Last piece of the exhaust on a diesel slope carrier: it takes the gas from the silencer out through the roof. Sixty a year.

Measure from the end of the silencer's outlet, which points straight up and is 44.45 mm outside. A 50 mm band clamp joins the two pipes end to end, half on each. The roof is 95 mm above the joint and has a 74 mm hole on the same axis. The engine rocks on rubber, so the pipe needs at least 12 mm of air all round in that hole.

An emergency stop button stands on the hoop 237 mm ahead of the pipe. People reach for it with a bare hand, so the gas must leave in another direction. Nothing may stand higher than that button, 212 mm above the joint. Expect heat, rain and vibration.

Heat and rain on a thin wall call for stainless steel, so I use 304 tube of 44.45 × 1.5 mm, the same outside diameter as the silencer's outlet, which lets one band clamp grip both. One bend on the tube bender and a slanting saw cut after it are all it needs.

The pipe rises straight for 85 mm. The clamp takes the first 25 mm, and at the roof, 95 mm up, the bend has moved the axis by less than 1 mm. So it still has about 14 mm of air in the hole. Then it leans over by 45° at a radius of 90 mm, twice the diameter, and ends in a straight, 60 mm long on its upper side, that gives the gas its direction.

The clamp lets the fitter turn the outlet away from the stop button before tightening. The highest point is 207 mm above the joint, under the 212 mm allowed.

If the end were cut square, the opening would face 45° upward, and water would run down into the silencer. So the end is sawn plumb, at 45° to the tube, through its highest point. That leaves 60 mm of straight on the upper side and 15.5 mm on the lower. On level ground only slanting rain can then get in.

CAD program (build123d, mm):

```python
"""Tail pipe."""

from functools import cache
from build123d import *

PIPE_D = 44.45
PIPE_WALL = 1.5
PIPE_LEAN = 45
PIPE_R = 90
PIPE_RISE, PIPE_TIP = 85, 60  # the tip is measured on its upper side


@cache
def make_tail_pipe():
    rise, tip = PIPE_RISE, PIPE_TIP
    with BuildPart() as pipe:
        with BuildLine(Plane.YZ) as path:
            straight = Line((0, 0), (0, rise))
            bend = JernArc(straight @ 1, straight % 1, PIPE_R, PIPE_LEAN)
            way = bend % 1
            crest = bend @ 1 + way * tip + way.rotate(Axis.X, -90) * (PIPE_D / 2)  # highest point of the pipe
            Line(bend @ 1, bend @ 1 + way * (tip + 10))  # runs on past the saw cut
        with BuildSketch():
            Circle(PIPE_D / 2)
            Circle(PIPE_D / 2 - PIPE_WALL, mode=Mode.SUBTRACT)
        sweep(path=path.wire())
        split(bisect_by=Plane(origin=crest, z_dir=(0, 1, 0)), keep=Keep.TOP)  # sawn plumb, to keep the rain out
    return pipe.part


result = make_tail_pipe()
```
